Please close the top of a robot's battery case. Datum: the centre of the case's rim, z up. The case is six-sided, with long flats 33 mm out (one towards +y) and short ones 46 mm out. The robot's cover leaves 36 and 49 mm round the lid. The case has M2 inserts at (±9.5, 29) and an M3 one at (0, -41.5).

Seven cells stand below, one central and six at 19.5 mm radius from 30 degrees on, their insulation 2.6 mm under the rim. Their holder has lugs 29 to 31 mm out towards the long flats, 11 mm wide and 3.3 mm down. A 22 x 5 mm circuit board ends 15 mm down at y = -35.

A strap lies flat on the lid, with M2 screws at (±7, -3) and (±7, 5) and 1.2 mm deep pockets over the lid's M2 heads. The cells mustn't rattle, or lift under 80 N. The lid is opened repeatedly. Two a year.

Everything under this lid sits at a different depth, so its underside is a set of stops. Sintering PA12 makes them in one piece with the 3 mm plate, which overhangs the case by 2 mm.

Against rattling, seven 6 mm studs, 0.6 mm high, each press a 3 mm foam disc onto a cell. The gap left is 2 mm, so the foam is squeezed by 1 mm. Foam alone would let the block lift, so three feet reach down to 0.2 mm above the holder's lugs. At 80 N each carries 27 N on 1.8 x 10 mm, or 1.5 MPa. Two posts, 3 mm square and 15 mm long, keep the circuit board down.

The strap's screws go into brass inserts, since threads in nylon would wear with repeated opening. Each insert is 3 mm wide in a 6 mm boss. The lid's own M2 screws are sunk 1 mm, and the rest of their heads goes into the strap's pockets.

The model, in FreeCAD:

```python
"""Battery lid."""

import math
import FreeCAD as App
import Part
from FreeCAD import Vector

THIRDS = (0, 120, 240)  # how far each short flat is turned from -y
COS30 = math.cos(math.radians(30))
PACK_LONG, PACK_SHORT, PACK_WALL, PACK_FLOOR, PACK_H, LID_T, LID_OVER = 33, 46, 1.6, 2, 71, 3, 2
CELL_L = 65
CELL_SPACING = 19.5
STRIP_T = 0.2
BARRIER_T = 0.5
CELL_Z = (PACK_FLOOR + BARRIER_T + STRIP_T, PACK_FLOOR + BARRIER_T + STRIP_T + CELL_L)
HOLDER_LUG = (6, 11)
PAD_D, FOAM_T, FOAM_SQUEEZE = 6, 3, 1
BMS, BMS_Y = (22, 5, 54), -35
EYE_Y = -41.5
UP = Vector(0, 0, 1)
DOWN = Vector(0, 0, -1)


def polar(r, angle, z=0):
    return (r * math.cos(math.radians(angle)), r * math.sin(math.radians(angle)), z)


def turn(angle, point):
    return App.Rotation(UP, angle).multVec(point)


def drill(part, holes):
    """Cuts a list of holes into the part that is being built."""
    return part.cut([Part.makeCylinder(d / 2, depth, Vector(x, y, LID_T), DOWN) for x, y, d, depth in holes])


def six_sides(to_corner, to_side, radius, height):
    """A triangle with its tips cut off: three long flats lie to_corner from the centre, three short ones to_side."""
    half = (2 * to_corner - to_side) / (2 * COS30)
    points = [turn(a, Vector(x, -to_side, 0)) for a in THIRDS for x in (-half, half)]
    block = Part.Face(Part.makePolygon(points + points[:1])).extrude(Vector(0, 0, height))
    corners = [e for e in block.Edges if abs(e.CenterOfMass.z - height / 2) < 0.01]
    return block.makeFillet(radius, corners)


def both(xs):
    return [s * x for x in xs for s in (-1, 1)]


CELLS = [polar(CELL_SPACING, a)[:2] for a in (270, 330, 30, 90, 150)] + [(0, 0), polar(CELL_SPACING, 210)[:2]]
LUG_END = PACK_LONG - PACK_WALL - 0.2
LID_SCREWS, LID_SEAT = [(x, 29) for x in both([9.5])], 2  # under the strap
STRAP_LID_SCREWS = [(x, y) for x in both([7]) for y in (-3, 5)]
LID_BOSS_H = 2.2
LID_INSERT_D = 3
BARRIER_Z = CELL_Z[1] + STRIP_T
PAD_H = PACK_H - BARRIER_Z - BARRIER_T - FOAM_T + FOAM_SQUEEZE

lid = six_sides(PACK_LONG + LID_OVER, PACK_SHORT + LID_OVER, 1.5, LID_T)
lid = lid.makeChamfer(0.6, [e for e in lid.Edges if abs(e.CenterOfMass.z - LID_T) < 0.01])

# each presses a cell down through a disc of foam
pads = [Part.makeCylinder(PAD_D / 2, PAD_H, Vector(x, y, -PAD_H)) for x, y in CELLS]

# three feet stop the block from lifting, on the upper holder's lugs
foot_w, foot_h = HOLDER_LUG[1] - 1, PACK_H - CELL_Z[1] - 0.2
foot = Part.makeBox(1.8, foot_w, foot_h, Vector(LUG_END - 1 - 1.8 / 2, -foot_w / 2, -foot_h))
feet = [foot.rotated(Vector(0, 0, 0), UP, 90 + a) for a in THIRDS]

post_h = PACK_H - PACK_FLOOR - BMS[2]
posts = [Part.makeBox(3, 3, post_h, Vector(x - 1.5, BMS_Y - 1 - 1.5, -post_h)) for x in both([9])]

bosses = [Part.makeCylinder(LID_INSERT_D, LID_BOSS_H, Vector(x, y, -LID_BOSS_H)) for x, y in STRAP_LID_SCREWS]

lid = lid.fuse(pads + feet + posts + bosses).removeSplitter()
lid = drill(lid, [(x, y, 2.4, LID_T) for x, y in LID_SCREWS] + [(x, y, LID_INSERT_D, LID_T + LID_BOSS_H) for x, y in STRAP_LID_SCREWS])
lid = drill(lid, [(x, y, 4.8, LID_T - LID_SEAT) for x, y in LID_SCREWS] + [(0, EYE_Y, 3.4, LID_T)])

result = lid.removeSplitter()
Part.show(result)
```
